The structural half of a mower's drive wheel: it carries a soft tyre, 34 mm wide with a tread radius of 71 mm, that is moulded round it. Distances run outward from the wheel's inner face. A steel hexagon, 17 mm across flats, lies from 6 to 20 mm and brings in 4.5 N m at peak; an M4 screw with a 16 mm washer clamps the wheel on it. A fixed seal boss, 20.2 mm across, reaches 2 mm into the inner face.

Outside, a cover must snap in and come off again: its four tabs have barbs at 63.85 mm radius that hook inboard of 23 mm. The wheel carries 30 N plus knocks from kerbs, in wet grass and mud. Output is 60,000 a year.

Polypropylene is tough, sheds wet grass, and is supple enough for the snap. The bead for the cover stands in by 0.8 mm at 63.15 mm radius, a stretch of about 1.3%, so the moulding can be stripped off a plain core without slides.

The inner face is closed, 3.5 mm thick, which keeps clippings out of the wheel. A recess 26 mm wide clears the seal boss. The hexagonal socket narrows from 17.4 to 17.1 mm for draft, and 3.5 mm of material over its end takes the clamp of the screw.

Twelve spokes of 2.4 mm and a ring carry the load from boss to rim, in place of a thick web. Six keys stand about 1.1 mm proud of the rim, so the tyre cannot creep round under torque, and a flange at the inner edge stops it from sliding inward.

The part in CadQuery (millimetres):

```python
"""Wheel rim."""

import math
import cadquery as cq

LEAST_DRAFT = 0.6
WALL = 3.5

WHEEL_Y = 135
WHEEL_W = 34
RIM_R = 66.5
WHEEL_KEYS, SPOKES = 6, 12
WHEEL_DISH_R, WHEEL_DISH = 65, 1.5  # the inner face lies back
BEAD_R = 63.15
BEAD_Z = 23
BEAD_H = 0.8
HUB_AF, HUB_L, HUB_Y = 17, 14, 141


def slope(angle):
    return math.tan(math.radians(angle))


def oblong(x, length, width, z0, z1):
    """A rectangular block at x, narrowing by the draft from z0 to z1."""
    lean = 2 * (z1 - z0) * slope(LEAST_DRAFT)
    return (
        cq.Workplane("XY", origin=(x, 0, z0))
        .rect(length, width)
        .workplane(offset=z1 - z0)
        .rect(length - lean, width - lean)
        .loft(ruled=True)
    )


def peg(z0, z1, d):
    """A round boss or core pin of diameter d at z0, narrowing toward z1."""
    top = d / 2 - (z1 - z0) * slope(LEAST_DRAFT)
    return cq.Workplane(obj=cq.Solid.makeCone(d / 2, top, z1 - z0, cq.Vector(0, 0, z0)))


def turned(profile):
    """A section of (radius, z), turned about an upright axis."""
    return cq.Workplane("XZ").polyline(profile).close().revolve(360, (0, 0, 0), (0, 1, 0))


def ring(r0, r1, z0, z1, draft=LEAST_DRAFT):
    """A round wall that thins from z0 to z1."""
    lean = (z1 - z0) * slope(draft)
    return turned([(r0, z0), (r1, z0), (r1 - lean, z1), (r0 + lean, z1)])


HUB_Z = HUB_Y - WHEEL_Y
WHEEL_SCREW_Z = HUB_Z + HUB_L + WALL

bore, lean, floor = RIM_R - 3, WHEEL_W * slope(LEAST_DRAFT), WHEEL_DISH + WALL

# Closed, dished inner face, flange for the tyre, and a bead behind which the cover snaps
rim = turned([
    (0, WHEEL_DISH),
    (WHEEL_DISH_R - 0.5, WHEEL_DISH),
    (WHEEL_DISH_R, 0),
    (RIM_R + 2, 0),
    (RIM_R + 2, 2.5),
    (RIM_R + lean, 2.5),
    (RIM_R, WHEEL_W),
    (bore + 0.6, WHEEL_W),
    (BEAD_R + BEAD_H, BEAD_Z + 4),
    (BEAD_R, BEAD_Z + BEAD_H + 0.7),
    (BEAD_R, BEAD_Z + BEAD_H),
    (BEAD_R + BEAD_H, BEAD_Z),
    (bore + 0.1, floor),
    (0, floor),
])

key = oblong(RIM_R, 3, 4, 2, WHEEL_W - 5)
for k in range(WHEEL_KEYS):
    rim = rim.union(key.rotate((0, 0, 0), (0, 0, 1), 360 * k / WHEEL_KEYS))

rim = rim.union(peg(floor - 1, HUB_Z + WALL, 32)).union(peg(HUB_Z, WHEEL_SCREW_Z, 24.5))

spoke = oblong(37.5, 55, 2.4, floor - 1, 24).intersect(
    cq.Workplane("XZ").polyline([(8, 0), (70, 0), (70, 16), (8, 22)]).close().extrude(3, both=True)
)
for k in range(SPOKES):
    rim = rim.union(spoke.rotate((0, 0, 0), (0, 0, 1), 30 + 360 * k / SPOKES))

rim = rim.union(ring(37.8, 40.4, floor - 1, 14, draft=1.5))

socket_af, socket_h = HUB_AF + 0.45, HUB_L + 2
socket = (
    cq.Workplane("XY", origin=(0, 0, HUB_Z - 2))
    .polygon(6, 2 * socket_af / math.sqrt(3))
    .workplane(offset=socket_h)
    .polygon(6, 2 * (socket_af - 2 * socket_h * slope(LEAST_DRAFT)) / math.sqrt(3))
    .loft(ruled=True)
)
rim = (
    rim.cut(peg(-1, HUB_Z - 1, 26))
    .cut(socket)
    .cut(cq.Workplane("XY").circle(4.5 / 2).extrude(40))
)

result = rim
```
